A kitchen appliance has a black moulded lid, and a thin bright panel is to cover its crown, wipe clean and be safely earthed. Datum: the lid's centre, z up from its baking face; mm.

- Seat: a sphere of radius 799.5 with its apex at z 48.5, inside a rim groove of radius 86.25. The groove is 1.75 wide and about 1.3 deep below the seat, and it runs on round the console, its near edge 0.95 outside the console's outline.
- A raised console interrupts the seat toward +x. Its nose is an arc of radius 100 starting at x 6.5. Its flanks have radius 115 and are 93 apart at x 76. The corners between nose and flanks have radius 11. Its walls lean 2°, and these sizes are the outline's at its top, z 50.5, before a 2.2 chamfer.
- The lid's roof is 3 thick, with through slots 5.6 × 1.3 at radius 85.5, at 45, 75, 135, 225, 270, 285 and 315°.
- At 270° the earth lead ends in a locking push-on receptacle for a 4.8 × 0.5 tab, with a 1.4 hole 3.2 from its tip.
- No sharp edge may be exposed.
- Warm, damp kitchen use; 100,000 a year.

The earth receptacle wants a 0.5 mm tab, so the whole panel is 0.5 mm sheet and the tab comes from the same blank. Brushed 430 stainless steel resists damp wiping without a coating.

The blank is crowned and flanged in one draw, then trimmed. The outer face has a radius of 800 mm, and a lip 1.8 mm deep hides the cut edge in the lid's groove. The rim radius is 86 mm, and the cut-out lies 1.2 mm outside the console's outline at z 50.5, which leaves about 1 mm to its leaning walls.

Six tabs, 5.1 mm wide, pass through the roof and are bent 4 mm inward under it, which holds the panel without screws. The seventh stays straight for the receptacle. It has a lead-in at its tip and a 1.4 mm hole that locks the terminal. It stands at 270 degrees, square to the trimming cam.

The part in FreeCAD (millimetres):

```python
"""Insert."""

import FreeCAD as App
import Part
from FreeCAD import Vector
from math import cos, radians, sin

WALL = 3
CROWN_Z, DOME_R = 49, 800
CONSOLE_Z, CONSOLE_W, NOSE_X, NOSE_R, FLANK_X, FLANK_R = 50.5, 93, 6.5, 100, 76, 115
INSERT_R, INSERT_T, INSERT_LIP, INSERT_GAP = 86, 0.5, 1.8, 1.2
TAB_ANGLES, TAB_W, TAB_ARC, TAB_L = (45, 75, 135, 225, 285, 315), 5.1, 3.1, 4
EARTH_TAB_ANGLE, EARTH_TAB_W, EARTH_TAB_L = 270, 4.8, 8  # stays straight, square to the trimming cam: a 4.8 x 0.5 push-on tab to IEC 61210
DETENT_D = 1.4
DETENT_Z = 3.2
TAB_LEAD = 0.8

Z_AXIS = Vector(0, 0, 1)


def polar(r, angle):
    return r * cos(radians(angle)), r * sin(radians(angle))


def dome_z(r, drop=0):
    return CROWN_Z - DOME_R + ((DOME_R - drop) ** 2 - r**2) ** 0.5


EARTH_TAB = App.Placement(
    Vector(*polar(INSERT_R - INSERT_T / 2, EARTH_TAB_ANGLE), dome_z(INSERT_R, INSERT_T + WALL) - EARTH_TAB_L),
    App.Rotation(
        Vector(*polar(1, EARTH_TAB_ANGLE + 90), 0),
        Z_AXIS,
        Vector(*polar(1, EARTH_TAB_ANGLE), 0),
        "ZXY",
    ),
)  # the tip of the insert's earth tab


def end_corners(shape, side):
    """The upright edges at the shape's +x end (side 1) or -x end (side -1)."""
    upright = [e for e in shape.Edges if e.BoundBox.ZLength > 1]
    limit = max(side * e.CenterOfMass.x for e in upright) - 0.01
    return [e for e in upright if side * e.CenterOfMass.x > limit]


def dome(drop):
    """The sphere of the lid's crown, smaller by drop."""
    sphere = Part.makeSphere(DOME_R - drop)
    sphere.rotate(Vector(0, 0, 0), Vector(0, 1, 0), 90)  # keeps poles and seam off the crown
    sphere.translate(Vector(0, 0, CROWN_Z - DOME_R))
    return sphere


def console(grow=0):
    """The console's front: a bowed nose and two curved flanks."""
    w, r = CONSOLE_W / 2 + grow, FLANK_R + grow
    body = Part.makeCylinder(NOSE_R + grow, CONSOLE_Z, Vector(NOSE_X + NOSE_R, 0, 0))
    for side in (1, -1):
        body = body.common(Part.makeCylinder(r, CONSOLE_Z, Vector(FLANK_X, side * (w - r), 0)))
    return body.makeFillet(11 + grow, end_corners(body, -1))


def insert_skin(inset):
    """The solid under the insert's outer face, or with inset under its inner face."""
    body = Part.makeCylinder(INSERT_R - inset, CONSOLE_Z).cut(console(INSERT_GAP + inset))
    body = body.makeFillet(4 - inset, end_corners(body, 1))
    body = body.common(dome(inset))
    top = max(body.Faces, key=lambda f: f.CenterOfMass.z)
    return body.makeFillet(3 * INSERT_T - inset, top.Edges)


roof, inner = dome_z(INSERT_R - 1.2, INSERT_T + WALL), INSERT_R - INSERT_T
end = roof + INSERT_T

# leaves a lip all round, and the tabs that pass through the shell
trim = dome(INSERT_LIP).fuse(
    Part.makeCylinder(INSERT_R + 2, dome_z(INSERT_R, INSERT_LIP) + 0.1)
)
for angle in TAB_ANGLES:  # trimmed along x and y
    side = TAB_W * max(map(abs, polar(1, angle)))
    x, y = polar(INSERT_R - INSERT_T / 2, angle)
    trim = trim.cut(Part.makeBox(side, side, 15, Vector(x - side / 2, y - side / 2, end)))

# the earth tab; the coined bevel on its tip's faces is left out
outline = Part.makePolygon([
    Vector(-EARTH_TAB_W / 2, TAB_LEAD, -2),
    Vector(-EARTH_TAB_W / 2 + TAB_LEAD, 0, -2),
    Vector(EARTH_TAB_W / 2 - TAB_LEAD, 0, -2),
    Vector(EARTH_TAB_W / 2, TAB_LEAD, -2),
    Vector(EARTH_TAB_W / 2, 15, -2),
    Vector(-EARTH_TAB_W / 2, 15, -2),
    Vector(-EARTH_TAB_W / 2, TAB_LEAD, -2),
])
earth_tab = Part.Face(outline).extrude(Vector(0, 0, 4))
earth_tab = earth_tab.cut(Part.makeCylinder(DETENT_D / 2, 4, Vector(0, DETENT_Z, -2)))
earth_tab.Placement = EARTH_TAB
trim = trim.cut(earth_tab)

# six tabs are bent in under the roof
bend = inner - INSERT_T
mid = INSERT_T * cos(radians(45))
p1 = Vector(inner - TAB_L, 0, roof - INSERT_T)
p2 = Vector(bend, 0, roof - INSERT_T)
p3 = Vector(bend + 2 * INSERT_T, 0, end)
p4 = Vector(bend + INSERT_T, 0, end)
p5 = Vector(bend, 0, roof)
p6 = Vector(inner - TAB_L, 0, roof)
profile = Part.Wire([
    Part.LineSegment(p1, p2).toShape(),
    Part.Arc(p2, Vector(bend + 2 * mid, 0, end - 2 * mid), p3).toShape(),
    Part.LineSegment(p3, p4).toShape(),
    Part.Arc(p4, Vector(bend + mid, 0, end - mid), p5).toShape(),
    Part.LineSegment(p5, p6).toShape(),
    Part.LineSegment(p6, p1).toShape(),
])
hook = Part.Face(profile).revolve(Vector(0, 0, 0), Z_AXIS, TAB_ARC)

shell = insert_skin(0).cut(insert_skin(INSERT_T)).cut(trim)
for angle in TAB_ANGLES:
    tab = hook.copy()
    tab.rotate(Vector(0, 0, 0), Z_AXIS, angle - TAB_ARC / 2)
    shell = shell.fuse(tab)

result = shell
Part.show(result)
```
